Embroidery cloth is wound on this part and pulled taut. It sits between two flat side bars whose inner faces are 400 mm apart; measure from its axis and end faces.

At each end an M6 x 60 hanger bolt passes through the bar and must stand 25 mm out. It has 24 mm of metric thread, 6 of plain shank 5.3 across, and 30 of wood thread. A knob pulls the end face against the bar with about 1,090 N, and friction there must stop the cloth from turning the part.

Five spring clips, each 78 mm long, hold the cloth. They are C-shaped with a 21 mm bore and have a 3 mm bead on each lip, 102 degrees round from the back on a 10.4 mm radius. The beads need somewhere to seat.

The cloth is 0.4 to 0.6 mm thick and pulls with 50 N; a hand adds 20 N at mid-length. Make 6,000 a year.

A 20 mm beech dowel suits the clips and is stiff enough: with 50 N spread along it and 20 N at the middle, it bends about 0.7 mm over 400. It is sawn from stock, and a lathe faces and drills the ends.

Each end has a 4.5 pilot, 38 deep, for a bolt driven in 35. The first 6 mm is opened to 5.5, because the plain shank would split the end grain.

The flat end faces do the locking: 1,090 N x 0.4 x 6.5 mm gives 2.8 N m per end, against 0.5 from the cloth.

Two grooves run the whole length, 95 degrees either way from the clips' backs, just past the widest point. They are 0.9 deep with a 4 mm radius, so a 1.5 mm radius bead seats even with cloth under it, and a fingernail can still lift it out. The ends are chamfered by 1.

The model, in CadQuery:

```python
"""Roller. Its axis is z, with the origin at mid-length: the end faces lie at z = -200 and 200."""

import cadquery as cq

ROLLER_L, ROLLER_D, ROLLER_CHAMFER = 400, 20, 1
GROOVE_ANGLE = 95  # a groove for each lip of the clips, so far round from their backs
GROOVE_D, GROOVE_DEPTH = 8, 0.9  # wide and shallow: a bead seats over thick cloth, and a nail lifts it out
PILOT_D = 4.5
PILOT_DEPTH = 38
MOUTH_D, MOUTH_DEPTH = 5.5, 6  # clears the hanger bolt's plain shank, which would split the end grain
GROOVE_CENTRE = ROLLER_D / 2 - GROOVE_DEPTH + GROOVE_D / 2  # from the roller's axis

# The clips' backs lie toward +x.
grooves = (
    cq.Workplane("XY")
    .polarArray(GROOVE_CENTRE, -GROOVE_ANGLE, 2 * GROOVE_ANGLE, 2)
    .circle(GROOVE_D / 2)
    .extrude(ROLLER_L, both=True)
)

roller = (
    cq.Workplane("XY")
    .circle(ROLLER_D / 2)
    .extrude(ROLLER_L / 2, both=True)
    .faces("|Z")
    .edges()
    .chamfer(ROLLER_CHAMFER)
    .faces(">Z")
    .workplane()
    .cboreHole(PILOT_D, MOUTH_D, MOUTH_DEPTH, PILOT_DEPTH)
    .faces("<Z")
    .workplane()
    .cboreHole(PILOT_D, MOUTH_D, MOUTH_DEPTH, PILOT_DEPTH)
    .cut(grooves)
)

result = roller
```
